- Side plate of a robot's shoulder. Datum: shoulder axis, x forward, y up, mm.
- Stands on a base plate at y -208.
- Two cross walls, 12 mm thick and 50 mm high, stand on the base plate too and are welded to the inner side, at x -122 to -110 and 122 to 134.
- Carries a reducer from outside: pilot 160, flange 190, twelve M8 and four M6 on a 175 circle, peak torque 1,960 N m. Its axis must align with a second reducer in the opposite plate.
- On the inner side: a rod pin with a 20 mm spigot and M8 at (-155.7, 117.4), about 2.5 kN; a small buffer post with a 20 mm spigot and M12 at (-134, 47).
- A 30 mm stop post passes through at (138, -58.6), up to 27 kN.
- Motor cables leave near (0, -170). M5 clamps at (0, -137) and (-123, 21).
- 200 a year.

One flat plate can reach all these points, so I plasma-cut the cheek from 20 mm S235 and weld it to the base. A disc of 122 mm radius surrounds the reducer, an ear of 30 mm radius carries the rod pin, and a lobe of 30 mm radius the stop post.

The post bears on 30 x 20 mm: 27,000 / 600 = 45 MPa. The lobe leaves nearly 15 mm of steel round its hole.

Alignment is the hard part. The pilot is cut undersize and bored to 160 mm only on the welded shoulder, through the opposite plate. A ring of 194 mm is then faced 1 mm deep, so the reducer's flange seats on true metal.

Both spigots get sockets 3.3 mm deep, which take the side load off their screws. A 64 x 42 mm window with rounded corners lets the cables out below the reducer.

The part in build123d (millimetres):

```python
"""Far cheek."""

from math import cos, radians, sin
from build123d import *

SHOULDER_H = 293
PLATE = 20
ANCHOR_R, ANCHOR_A = 195, 143  # radius and angle of the rod pin, from the shoulder axis


def polar(r, angle, about=(0, 0)):
    return (about[0] + r * cos(radians(angle)), about[1] + r * sin(radians(angle)))


def bolt_circle(d, count, start=0, about=(0, 0)):
    return [polar(d / 2, start + 360 * k / count, about) for k in range(count)]


CLEAR = {3: 3.4, 4: 4.5, 5: 5.5, 6: 6.6, 8: 9, 10: 11, 12: 13.5}
LEAD = 0.5
PLAY = 0.3
FACED = 1  # depth of the face that is milled for the reducer, after welding
RV_PILOT = 160
RV_FLANGE = 190
RV_CASE_BOLTS = bolt_circle(175, 12, 0)
RV_OWN_BOLTS = bolt_circle(175, 4, 45)
J1_H = 50
BOSS_T = 14
FOOT_Z = J1_H + 1 + BOSS_T
FOOT_TOP = FOOT_Z + PLATE - SHOULDER_H  # seen from the shoulder axis
CHEEK_R = 122
CHEEK_FRONT = 112
TOE = 134
WALL_H = 50
TAB_W = 82
TAB_TOP = 148
WINDOW = (64, 42)
WINDOW_Y = -170
SADDLE_AT = (0, -137)
ANCHOR, ANCHOR_EYE = polar(ANCHOR_R, ANCHOR_A), 30
FRONT_BUFFER = (55, 30, 80)
BUFFER_AT = (-134, 47)
FRONT_BUFFER_AT = polar(150, -23)
BUFFER_LOBE = 30
FRONT_POST_HOLE = FRONT_BUFFER[1] + 0.5
BRACKET_HOLE = (-123, 21)
PIN_SEAT = 3
LINK_SOCKET = 20


def top(z):
    return Plane.XY.offset(z)


def under(z=0):
    """The plane at height z, looking down; its x and y are the piece's x and -y."""
    return Plane((0, 0, z), (1, 0, 0), (0, 0, -1))


def drill(plane, places, d, depth=None, point=False):
    with Locations(*[plane.location * Pos(*p) for p in places]):
        if depth:
            Cylinder(d / 2, depth, align=(Align.CENTER, Align.CENTER, Align.MAX), mode=Mode.SUBTRACT)
        else:
            Hole(d / 2)
        if point:
            with Locations((0, 0, -depth)):
                Cone(0, d / 2, 0.3 * d, align=(Align.CENTER, Align.CENTER, Align.MAX), mode=Mode.SUBTRACT)


def countersink(plane, places, d, across):
    with Locations(*[plane.location * Pos(*p) for p in places]):
        Cone(d / 2, across / 2, (across - d) / 2, align=(Align.CENTER, Align.CENTER, Align.MAX), mode=Mode.SUBTRACT)


def seat(plane, places, d, depth=None):
    """A fitting bore with its lead-in."""
    drill(plane, places, d, depth)
    countersink(plane, places, d, d + 2 * LEAD)


def pin_socket(t, places, d, hole, depth=PIN_SEAT):
    drill(top(t), places, hole)
    seat(top(t), places, d, depth + PLAY)


def tangent(centre, r, point, side):
    """Where a line from the point touches the circle."""
    dx, dy = point[0] - centre[0], point[1] - centre[1]
    d2 = dx * dx + dy * dy
    run = side * (d2 - r * r) ** 0.5
    return (centre[0] + r * (r * dx - run * dy) / d2, centre[1] + r * (r * dy + run * dx) / d2)


def cheek_sketch(ear):
    with BuildSketch(mode=Mode.PRIVATE) as cheek:
        Circle(CHEEK_R)
        Polygon((-CHEEK_R, 0), (-CHEEK_R, FOOT_TOP), (TOE, FOOT_TOP), (TOE, FOOT_TOP + WALL_H), (CHEEK_FRONT, FOOT_TOP + WALL_H), (CHEEK_FRONT, 0), align=None)
        if ear:
            root, crown = (-CHEEK_R, -5), polar(CHEEK_R, 100)
            Polygon(root, (0, 0), crown, tangent(ANCHOR, ANCHOR_EYE, crown, 1), tangent(ANCHOR, ANCHOR_EYE, root, -1), align=None)
            with Locations(ANCHOR):
                Circle(ANCHOR_EYE)
            high, low = (CHEEK_FRONT, FRONT_BUFFER_AT[1] + 2 * BUFFER_LOBE), (CHEEK_FRONT, FRONT_BUFFER_AT[1] - 2 * BUFFER_LOBE)
            Polygon(high, low, tangent(FRONT_BUFFER_AT, BUFFER_LOBE, low, 1), tangent(FRONT_BUFFER_AT, BUFFER_LOBE, high, -1), align=None)
            with Locations(FRONT_BUFFER_AT):
                Circle(BUFFER_LOBE)
        else:
            Rectangle(TAB_W, TAB_TOP, align=(Align.CENTER, Align.MIN))
        with Locations((0, WINDOW_Y)):
            RectangleRounded(*WINDOW, 8, mode=Mode.SUBTRACT)
    return cheek.sketch


with BuildPart() as cheek:
    extrude(cheek_sketch(True), PLATE)
    drill(under(), [(0, 0)], RV_FLANGE + 4, FACED)
    seat(under(FACED), [(0, 0)], RV_PILOT)
    drill(top(PLATE), RV_CASE_BOLTS, 8)
    drill(top(PLATE), RV_OWN_BOLTS, 6)
    pin_socket(PLATE, [ANCHOR], LINK_SOCKET, 8)
    pin_socket(PLATE, [BUFFER_AT], LINK_SOCKET, CLEAR[12])
    seat(under(), [(FRONT_BUFFER_AT[0], -FRONT_BUFFER_AT[1])], FRONT_POST_HOLE)
    drill(top(PLATE), [BRACKET_HOLE, SADDLE_AT], 5)

result = cheek.part
```
